- Hand lever that clamps a folding drone arm open. Datum: arm axis at the hinge's faces; x outward, y to the lock side, z up, mm.
- Pivot: vertical 10 mm pin at (28,72), held in the arm's ears, whose inner faces are at z ±21.3.
- It carries a roller, Ø17 x 17.4, on an 8 x 40 pressed pin at (-27,72). The roller bears behind a fixed hook 16 high, which stands between the two pins.
- Pull between pivot and roller: 7 kN. Shutting takes 27 N m; no more than 200 N by hand.
- A sprung catch with an M12 x 1.5 body enters from below at (-58,65) and rises into a fixed ear at z 0 to 20, x -70 to -46.
- Shut, it rests on an Ø80 tube on the arm axis, beyond x -70. It opens 30° and stops on a collar at y 64, beyond x 45.
- Outdoors, gloved hands; 400 a year.

Hand force sets the length. The grip ends 165 mm from the pivot, so 27 N m takes 164 N at its tip.

The 7 kN runs between two pins only 55 mm apart, past a hook that needs room in between. So the lever is a 42 mm high bar with an 18 mm slot for roller and hook, widened to 32 mm between the pins to save weight. There, two 5 mm cheeks and a back of about 5 mm carry the pull at roughly 16 MPa, or about 40 MPa with the bending from its offset. Round the roller the cheeks stay thick, to hold its pressed pin.

Such pockets from two directions, at 400 a year, call for milling; 7075 keeps the pressed bore tight. The bar leaves 0.3 mm to each ear. A notch above z -1 clears the catch's ear, and the 12 mm hole beneath is threaded for the catch.

A pad at y 40 rests on the tube when shut, and a short tail beyond the pivot meets the collar at 30°. Neither stop needs another piece.

CAD program (CadQuery, mm):

```python
"""Lock lever."""

import math
import cadquery as cq

TUBE_D = 80
LEVER_PIN = (28, 72)
LEVER_PIN_D = 10
LEVER_Z = 21
ROLLER_AT = (-27, 72)
ROLLER_PIN_D = 8
LEVER_SLOT_Z = 9
LEVER_SLOT_FLOOR = 81
LEVER_SLOT, LEVER_HOLLOW, PIN_PRESS = (-12, 52, 4.5), 32, 0.04  # place, length and corner radius; its widening between the pins; interference of the roller's pin
CATCH_AT = (-58, 65)
LEVER_NOTCH = (-72, -42, -1)
LEVER_BACK_Y = 53


def near(body, *points, within=0.5):
    """The upright edges of a body at the given places in plan."""
    return body.edges("|Z").filter(
        lambda e: any(math.hypot(e.Center().x - x, e.Center().y - y) < within for x, y in points)
    )


(lx, ly), (rx, ry), tube = LEVER_PIN, ROLLER_AT, TUBE_D / 2
outline = [
    (lx + 4, ly - 10), (lx + 4, ly + 4.1), (lx + 26, ly + 4.1), (lx + 26, ly + 12.1), (lx - 10, ly + 14), (rx - 11, ry + 15), (-64, 76), (-100, 56), (-122, 55),
    (-137, 60), (-137, 53), (-118, 47), (-114, tube), (-100, tube), (-78, LEVER_BACK_Y), (-45, LEVER_BACK_Y), (rx - 10, ry - 13), (rx + 8, ry - 13),
]
eye = (
    cq.Workplane(cq.Plane(origin=(lx, ly, -LEVER_Z), xDir=(-1, 0, 0), normal=(0, 0, 1)))
    .circle(11)
    .extrude(2 * LEVER_Z)
)
lever = cq.Workplane("XY", origin=(0, 0, -LEVER_Z)).polyline(outline).close().extrude(2 * LEVER_Z).union(eye)

# the sharp concave corners, the first where the tail leaves the eye
lever = near(lever, (lx + math.sqrt(11**2 - 4.1**2), ly + 4.1), (-100, 56), (-118, 47), (-78, LEVER_BACK_Y), (rx - 10, ry - 13)).fillet(5.5)
lever = near(lever, (lx + 26, ly + 4.1), (lx + 26, ly + 12.1)).fillet(3.9)  # the tail stops the open lever on the collar
lever = near(lever, (-137, 60), (-137, 53), (-114, tube), (-100, tube)).fillet(2.5)
lever = near(lever, (lx - 10, ly + 14), (rx - 11, ry + 15), (-64, 76)).fillet(40)

# room for the catch's ear
notch = cq.Workplane("XY", origin=(LEVER_NOTCH[0], CATCH_AT[1], LEVER_NOTCH[2])).box(
    LEVER_NOTCH[1] - LEVER_NOTCH[0], 60, 2 * LEVER_Z, centered=(False, True, False)
)
lever = lever.cut(notch)

# room for roller and hook
slot = (
    cq.Workplane("XY")
    .box(LEVER_SLOT[1], 40, 2 * LEVER_SLOT_Z)
    .edges("|Y")
    .fillet(LEVER_SLOT[2])
    .translate((LEVER_SLOT[0], LEVER_SLOT_FLOOR - 20, 0))
)
hollow = (
    cq.Workplane("XY")
    .box(LEVER_HOLLOW, 40, LEVER_HOLLOW)
    .edges("|Y")
    .fillet(LEVER_SLOT[2])
    .translate((LEVER_SLOT[0] + (LEVER_SLOT[1] - LEVER_HOLLOW) / 2, LEVER_SLOT_FLOOR - 20, 0))
)
lever = lever.cut(slot.union(hollow))

for at, d in ((LEVER_PIN, LEVER_PIN_D + 0.05), (ROLLER_AT, ROLLER_PIN_D - PIN_PRESS), (CATCH_AT, 12)):
    lever = lever.cut(cq.Workplane("XY", origin=(*at, -LEVER_Z - 1)).circle(d / 2).extrude(2 * LEVER_Z + 2))

result = lever
```
